We need the long link between a robot's shoulder and elbow, 400 a year, under 8 kg.

Datum is the shoulder's flat face. It has a 140 mm bore 4 mm deep, twelve M6 threads on a 174 circle from 0°, and an 8 mm diamond pin on a 166 circle at 97.5°, 5 mm proud. The elbow's face is at 802 mm, facing back. It has a 90 mm bore 4 mm deep, twelve M6 threads on a 108 circle from 0°, a 4 mm diamond pin on a 110 circle at −97.5°, 5 mm proud, and is 149.5 mm across.

A soft cover, 190 mm across and 37 high, hides the shoulder end. At the elbow no fastener may show. Leads pass inside and need 70 mm clear at the ends and 110 along the middle. Hose clips with three M4 screws at 15 mm pitch go on the 90° side, about 190 and 520 mm up.

Worst bending is 1710 N m at the shoulder. Dust and splashes, IP54.

One hollow casting in A356 gives the tube, both flanges and the clip pads without a joint between them. The sand core is held through the openings at both ends, 128 and 78 mm wide.

The body tapers from 156 mm to 139 mm where bending is less, then flares to 149.5 to meet the elbow flush. The wall is 6.5 mm, and thins to 6.0 mm where the flare begins. Even the full 1710 N m at that section gives 21 MPa, so the wall is there for stiffness and casting.

At the shoulder a 9 mm flange, 184.8 mm across, stands outside the tube, and its screws go in under the cover. At the elbow a 14 mm flange lies inside, and its screws are driven down the tube, so none shows.

Spigots 3 mm long centre both ends. The pads have M4 threads 6 mm deep in 10 mm of metal, so water cannot get in. The ends are turned, and holes are drilled in jigs.

The part in CadQuery (millimetres):

```python
"""Upper arm."""

import math
import cadquery as cq

UPPER_ARM_REACH = 1000  # J2 to J3
LARGE_NECK, MEDIUM_NECK = 113, 85
DRILL_POINT = 140
EDGE = 0.5  # lead-in chamfer
PILOT_PLAY = 0.06  # comes off the spigot
PILOT_LENGTH = 3
BOLTS = 12
DOWEL_ANGLE = 97.5
LINK_SHOULDER, SEAT_STOCK = 1.75, 1.6  # round the root screws' seat, and over the top screws'
PAD_LENGTH, PAD_WIDTH, PAD_RISE, PAD_SLOPE, PAD_PITCH, PAD_THREAD = 70, 26, 1.5, 1.6, 15, 4
COLLAR_WALL = 2.6

length = UPPER_ARM_REACH - LARGE_NECK - MEDIUM_NECK
root, waist, flare, band = (78.2, 13), (69.7, 702), (71.2, 747), (74.75, 778)
pads = (188, 518)
collar_d = 190
wall, flange_t, top_t = 6.5, 9, 14
pilot, top_pilot = 140, 90
circle, top_circle = 174, 108
screw_hole = 6.6
pad_wall, pad_depth = 10, 6


def polar(radius, angle):
    return radius * math.cos(math.radians(angle)), radius * math.sin(math.radians(angle))


def link_radius(z):
    (r0, z0), (r1, z1) = root, waist
    return r0 + (r1 - r0) * (z - z0) / (z1 - z0)


def pad_face(z):
    return cq.Plane(origin=(0, link_radius(z) + PAD_RISE, z), xDir=(0, 0, 1), normal=(0, 1, 0))


def pad_loft(z, low, high):
    """Between two rounded rectangles: length, width, corner radius and offset from the pad's face."""
    sections = [
        cq.Sketch().rect(x, y).vertices().fillet(r).moved(cq.Location(cq.Vector(0, 0, offset)))
        for x, y, r, offset in (low, high)
    ]
    return cq.Workplane(pad_face(z)).placeSketch(*sections).loft()


def turned(outline):
    return cq.Workplane("XZ").polyline(outline).close().revolve(360, (0, 0, 0), (0, 1, 0))


def blind_hole(mouth, d, depth, core, drilled):
    """The metal that a tapped or reamed hole takes away, down from the origin."""
    point = core / 2 / math.tan(math.radians(DRILL_POINT / 2))
    return turned([
        (0, 1), *mouth, (d / 2, -depth), (core / 2, -depth), (core / 2, -drilled), (0, -drilled - point),
    ]).val()


def reamed(d, depth):
    sink = d + 0.6
    mouth = [(sink / 2, 1), (sink / 2, 0), (d / 2, (d - sink) / 2)]
    return blind_hole(mouth, d, depth, d - 0.2, depth + 0.55)


# The outside between two ends: long taper, flare and band, and the pads
rim = collar_d / 2 - COLLAR_WALL
root_r, top_r = (pilot - PILOT_PLAY) / 2, (top_pilot - PILOT_PLAY) / 2
seat_r = root[0] + LINK_SHOULDER
low, high = -PILOT_LENGTH, length + PILOT_LENGTH

body = (
    cq.Workplane("XZ")
    .moveTo(0, low)
    .lineTo(root_r - EDGE, low)
    .lineTo(root_r, low + EDGE)
    .lineTo(root_r, 0)
    .lineTo(rim, 0)
    .lineTo(rim, flange_t)
    .lineTo(seat_r, flange_t)
    .lineTo(seat_r, root[1] - LINK_SHOULDER)
    .lineTo(*root)
    .lineTo(*waist)
    .threePointArc(flare, band)
    .lineTo(band[0], length)
    .lineTo(top_r, length)
    .lineTo(top_r, high - EDGE)
    .lineTo(top_r - EDGE, high)
    .lineTo(0, high)
    .close()
    .revolve(360, (0, 0, 0), (0, 1, 0))
)
for z in pads:
    body = body.union(pad_loft(
        z,
        (PAD_LENGTH + 12 * PAD_SLOPE, PAD_WIDTH + 6 * PAD_SLOPE, 8, -6),
        (PAD_LENGTH, PAD_WIDTH, 4, 0),
    ))

# The inside as cast
mouth, throat, seat = pilot - 12, top_pilot - 12, top_circle + 10 + 2
under = length - top_t - SEAT_STOCK
flare_r, under_r = flare[0] - wall, flare[0] - wall + 1.5
share = 2 / math.dist((flare_r, flare[1]), (under_r, under))
core = turned([
    (0, low - 1),
    (mouth / 2, low - 1),
    (mouth / 2, flange_t),
    (root[0] - wall - 0.3, root[1] + 25),
    (waist[0] - wall, waist[1]),
    (flare_r, flare[1]),
    (under_r + (flare_r - under_r) * share, under + (flare[1] - under) * share),
    (under_r - 2, under),
    (throat / 2, under),
    (throat / 2, high + 1),
    (0, high + 1),
])

# The wall is thicker behind each pad, so that its threads stay blind and let no water in
for z in pads:
    core = core.cut(pad_loft(
        z,
        (2 * PAD_PITCH + 10, 10, 4, -pad_wall),
        (2 * PAD_PITCH + 34, 34, 12, -3),
    ))
body = body.cut(core)

# Top screws' seat
body = body.cut(
    cq.Workplane("XY", origin=(0, 0, length - top_t)).circle(seat / 2).extrude(-2 * SEAT_STOCK)
)

# Flange screw holes and top screw holes
body = body.cut(
    cq.Workplane("XY").polarArray(circle / 2, 0, 360, BOLTS).circle(screw_hole / 2).extrude(flange_t)
)
body = body.cut(
    cq.Workplane("XY", origin=(0, 0, length))
    .polarArray(top_circle / 2, 0, 360, BOLTS)
    .circle(screw_hole / 2)
    .extrude(-top_t)
)

# Dowel holes
root_dowel = reamed(8, 5).rotate(cq.Vector(0, 0, 0), cq.Vector(1, 0, 0), 180)
body = body.cut(cq.Workplane(obj=root_dowel).translate((*polar(166 / 2, DOWEL_ANGLE), 0)))
body = body.cut(cq.Workplane(obj=reamed(4, 5)).translate((*polar(110 / 2, -DOWEL_ANGLE), length)))

# Pad threads
thread = blind_hole([(PAD_THREAD / 2, 1)], PAD_THREAD, pad_depth, 3.3, pad_depth + 2 * 0.7)
for z in pads:
    body = body.cut(
        cq.Workplane(pad_face(z))
        .pushPoints([(k * PAD_PITCH, 0) for k in (-1, 0, 1)])
        .eachpoint(lambda loc: thread.moved(loc), True)
    )

result = body
```
